Cooling air enters a generator canopy through ten grilles in a removable hatch. This part stands behind them so that engine noise has no straight way out. It comes off with the hatch.

Datum: lower front corner of the opening behind the hatch; x along it, z up, y inward from the hatch's inner face.

- The opening is 595 (x) × 752 (z), corners R20; the part must pass it
- Grille holes are 251 × 127, centred at x = 144 and 451 and at z = 68, 222, 376, 530 and 684
- Grilles reach 7 inward
- Fixed permanently to the hatch's inner face
- Carries a 25 thick sound-absorbing pad on the side toward the grilles
- Power cables begin at y = 142
- Passes 0.55 m³/s
- 1,200 a year

The part has to hide the grilles yet let air round it, so I make it a trough, open above and below. It is 1.5 steel sheet, laser-cut with two square bends; the two legs are welded to the hatch.

Outside it is 590 wide, which leaves 2.5 at each side of the 595 opening. Its legs are 646 high and centred, so they stop 53 short of the opening's top and bottom.

The legs are 110 deep. With the 25 pad in place, 85 × 587 stays open at each end, 0.05 m². Half of 0.55 m³/s through each is 5.5 m/s. The back lies at y = 111.5, which leaves 30 to the cables. The end grilles reach 48 past the ends of the legs. If the back stopped there too, some of their air would go straight in and some noise straight out, so the back runs on 50 past the legs at top and bottom, as flat flaps 565 wide. They reach from x = 15 to 580 and from z = 3 to 749, which covers every grille hole and still passes the opening, with 3 to spare at its ends and 2 at its R20 corners. The canopy has 69 free below the opening and 89 above it, so the air still gets round: the narrower way, under the lower flap, is 72 × 565, 0.041 m², which makes 6.8 m/s.

The part in OpenSCAD (millimetres):

```openscad
// Far inlet baffle. Welded to the service hatch, and passes the panel's opening with it.
// Drawn where it stands in the canopy: the brief's datum lies at (1332, 400, 337), and the brief's y runs toward -y here.

$fn = 96;

HALF = 400;
SKIN = 1.5;
BEND_R = 2;  // inside radius
BAFFLE_X = 1336;
BAFFLE_Y = 290;
BAFFLE_Z = [390, 1036];
FAR_BAFFLE_END = 1923;
FLAP = 50;  // the back runs on that far past the legs, to cover the end grilles
FLAP_W = 565;  // clears the opening's R20 corners
eps = 0.01;

// The area within the fold, grown by t, with its two lower corners rounded.
module within(t, top) {
    r = BEND_R + t;
    hull() {
        for (x = [BAFFLE_X + BEND_R, FAR_BAFFLE_END - BEND_R])
            translate([x, BAFFLE_Y + BEND_R]) circle(r);
        translate([BAFFLE_X - t, top - 1])
            square([FAR_BAFFLE_END - BAFFLE_X + 2 * t, 1]);
    }
}

module baffle() {
    translate([0, 0, BAFFLE_Z[0]])
        linear_extrude(BAFFLE_Z[1] - BAFFLE_Z[0])
            difference() {
                within(SKIN, HALF);
                within(0, HALF + eps);
            }
    // The back, with its flaps
    translate([(BAFFLE_X + FAR_BAFFLE_END - FLAP_W) / 2, BAFFLE_Y - SKIN, BAFFLE_Z[0] - FLAP])
        cube([FLAP_W, SKIN, BAFFLE_Z[1] - BAFFLE_Z[0] + 2 * FLAP]);
}

baffle();
```
